Design the front cover of a mower's electrics bay: it closes the gap between the chassis frame and the hood, and carries a control well. It comes off for service. 150 a year.

x is sideways, y rearward, z up from the ground under the front axle:
- Frame: top edge at y = -120, z = 488, and from it a level flange back to y = -85 and out to x = ±278. M5 threads at (±127, -99, 498), in tabs that slope up to the rear at 54°.
- Hood: front edge at y = 105, z = 573, half width 222 there and 234 from z = 470 down to 400. A tongue under the edge has M5 threads at (±99, 93, 570), on a slope of 15°.
- Chassis sides: x = ±234, M5 threads at y = -20, z = 412. Ahead of y = -86 they rise to the frame's flange.
- Control well, welded in: rim corners at (±122, -91, 508), (±133, -79, 525) and (±147, 74, 565).

Rain must run off, and canes must slide over it.

The threads already give two slopes, so the nose follows them: a steep band at the front and a top that rises at 15° to the hood. Rain runs forward and canes slide up over it. Cheeks and skirts continue the hood's sides down to z = 400.

All six faces are folded from one sheet of 1.9 mm aluminium 5052, light enough to lift off by hand. The seams between band and cheeks stay open in folding and are welded. A notch for the well runs through the top and into the band. About 95 mm of sheet remains beside it at the bend, and the band runs on unbroken below it, which keeps the nose stiff.

Six 6.6 mm holes take M5 screws; the extra play allows for folds and welds in three neighbours. The nose is powder-coated with the well in place.

CAD program (FreeCAD, mm):

```python
"""Nose."""

import math
import FreeCAD as App
import Part
from FreeCAD import Vector

T2 = 1.9
T3 = 3.04
T3_BLADE = 3.42
T6 = 6.35
BEND_R = {T2: 2.5, T3: 3.5, T3_BLADE: 9, T6: 6.5}
CLEAR = {3: 3.4, 4: 4.5, 5: 5.5, 6: 6.6, 8: 9, 10: 11, 12: 13.5}
SIDES = (-1, 1)
TUB_HALF = 234
HORN_Y = -86
PORTAL_Z = 488
HOOD_Z, HOOD_HALF, KNEE_Z, SKIRT_Z = 573, 222, 470, 400
CREASE_Y = 105
BAND_FOOT, BAND_TOP = (-106, PORTAL_Z + 0.2), (-79, 525)
RECESS_Z = 508
RECESS_HALF = 122
RECESS_TOP_Y = 74
RECESS_SPLAY = 5
RECESS_LEAN = 35
NOSE_SCREW_X = 99
BAND_SCREW_X = 127
BAND_SCREW_UP = 12
SKIRT_SCREW_Z = 412
NOSE_SCREW_Y = -20


def frame(at, z):
    return App.Placement(Vector(*at), App.Rotation(Vector(0, 0, 1), Vector(*z)))


def on_slope(at, slope, up):
    """A place on a panel that rises at slope degrees along y, up from the point at."""
    tilted = App.Placement(Vector(*at), App.Rotation(Vector(1, 0, 0), slope))
    return tilted * App.Placement(Vector(0, up, 0), App.Rotation())


def between(a, b, u):
    """The second coordinate on the line through a and b, where the first is u."""
    return a[1] + (b[1] - a[1]) * (u - a[0]) / (b[0] - a[0])


def hood_x(z):
    return between((KNEE_Z, TUB_HALF), (HOOD_Z, HOOD_HALF), z)


def recess_point(y, z):
    return RECESS_HALF - (y - RECESS_FRONT) * math.tan(math.radians(RECESS_SPLAY)) + (z - RECESS_Z) * math.tan(math.radians(RECESS_LEAN)), y, z


RECESS_FRONT = between(BAND_FOOT[::-1], BAND_TOP[::-1], RECESS_Z)
RECESS_RIM = [recess_point(RECESS_FRONT, RECESS_Z), recess_point(*BAND_TOP), recess_point(RECESS_TOP_Y, between(BAND_TOP, (CREASE_Y, HOOD_Z), RECESS_TOP_Y))]
NOSE_SLOPE = math.degrees(math.atan2(HOOD_Z - BAND_TOP[1], CREASE_Y - BAND_TOP[0]))
BAND_SLOPE = math.degrees(math.atan2(BAND_TOP[1] - BAND_FOOT[1], BAND_TOP[0] - BAND_FOOT[0]))
NOSE_SCREWS = [on_slope((s * NOSE_SCREW_X, CREASE_Y, HOOD_Z), NOSE_SLOPE, -12) for s in SIDES]
BAND_SCREWS = [on_slope((s * BAND_SCREW_X, *BAND_FOOT), BAND_SLOPE, BAND_SCREW_UP) for s in SIDES]
CHEEK_SCREWS = [frame((s * TUB_HALF, NOSE_SCREW_Y, SKIRT_SCREW_Z), (s, 0, 0)) for s in SIDES]


def both_sides(*half):
    """The corners of one half, and their mirror images across x = 0."""
    return [*half, *[(-c[0], *c[1:]) for c in half[::-1]]]


def holes(d, depth, places):
    return [Part.makeCylinder(d / 2, depth, place.Base, place.Rotation.multVec(Vector(0, 0, 1))) for place in places]


def flat_face(*points):
    return Part.Face(Part.makePolygon([*points, points[0]]))


def folded(t, metal, *panels):
    """Bent sheet from panels of sharp corners (x, y, z) or (x, y, z, radius) on one of its faces; metal points from the first panel into the sheet.
    A panel is bent from the first earlier one that shares an edge with it. Other shared edges are open seams."""
    r, edges, rings, normals, parents = BEND_R[t], {}, [], [], []
    name = lambda a, b: tuple(round(v, 2) for v in (*a[:3], *b[:3]))
    sides = lambda ring: list(zip(ring, ring[1:] + ring[:1]))
    normal = lambda ring: sum((Vector(*a[:3]).cross(Vector(*b[:3])) for a, b in sides(ring)), Vector()).normalize()
    for k, ring in enumerate(map(list, panels)):
        if any(name(a, b) in edges for a, b in sides(ring)) or (k == 0 and normal(ring).dot(Vector(*metal)) < 0):
            ring.reverse()
        parents.append(min((edges[name(b, a)] for a, b in sides(ring) if name(b, a) in edges), default=None))
        edges.update({name(a, b): k for a, b in sides(ring)})
        rings.append(ring)
        normals.append(normal(ring))
    spans = {}
    pieces = []
    for k, (ring, n) in enumerate(zip(rings, normals)):
        cuts = []  # for each edge: its direction, its set-back, and whether it is bent
        for a, b in sides(ring):
            along, other = (Vector(*b[:3]) - Vector(*a[:3])).normalize(), edges.get(name(b, a))
            bent = other is not None and (parents[k] == other or parents[other] == k)
            slope = 0 if other is None else math.tan(n.getAngle(normals[other]) / 2)
            outside = other is not None and normals[other].dot(n.cross(along)) > 0
            cuts.append((along, 0 if other is None else (r + t * outside) * slope if bent else t * outside * slope + 0.2, bent, outside, other))
        trimmed = [Vector(*c[:3]) + p[0] * (q[1] / n.cross(q[0]).dot(p[0])) + q[0] * (p[1] / n.cross(p[0]).dot(q[0])) for c, p, q in zip(ring, cuts[-1:] + cuts, cuts)]
        panel = flat_face(*trimmed).extrude(n * t)
        for p, c in zip(trimmed, ring):
            if len(c) > 3 and c[3]:
                middle = p + n * (t / 2)
                panel = panel.makeFillet(c[3], [e for e in panel.Edges if (e.CenterOfMass - middle).Length < 0.001])
        pieces.append(panel)
        for i, ((a, b), (p, q), (along, _, bent, outside, other)) in enumerate(zip(sides(ring), sides(trimmed), cuts)):
            if not bent:
                continue
            p, q = p + along * (t * cuts[i - 1][2]), q - along * (t * cuts[(i + 1) % len(cuts)][2])  # relief where two bends meet
            spans[name(a, b)] = (p, q)
            if other == parents[k]:
                far, near = spans[name(b, a)]
                p, q = p + along * max((near - p).dot(along), 0), q + along * min((far - q).dot(along), 0)
                centre, axis = (p + n * (r + t), along * -1) if outside else (p - n * r, along)
                pieces.append(flat_face(p, q, q + n * t, p + n * t).revolve(centre, axis, math.degrees(n.getAngle(normals[other]))))
    return pieces[0].multiFuse(pieces[1:]).removeSplitter()


def mirrored(*panels):
    """Panels of the right side, each followed by its twin on the left."""
    return [[(s * c[0], *c[1:]) for c in panel] for panel in panels for s in (1, -1)]


foot, band, crease = (hood_x(BAND_FOOT[1]), *BAND_FOOT), (hood_x(BAND_TOP[1]), *BAND_TOP), (HOOD_HALF, CREASE_Y, HOOD_Z)
front = HORN_Y + 4
knees = [(TUB_HALF, CREASE_Y, KNEE_Z), (TUB_HALF, front, KNEE_Z)]
nose = folded(T2, (0, 0, 1), both_sides(RECESS_RIM[2], RECESS_RIM[1], band, crease), both_sides(foot, band, RECESS_RIM[1], RECESS_RIM[0]),
              *mirrored([band, crease, *knees, (foot[0], front, foot[2]), foot], [*knees, (TUB_HALF, front, SKIRT_Z, 6), (TUB_HALF, CREASE_Y, SKIRT_Z)]))
nose = nose.cut(holes(CLEAR[6], T2, NOSE_SCREWS + BAND_SCREWS + CHEEK_SCREWS))

result = nose.removeSplitter()
Part.show(result)
```
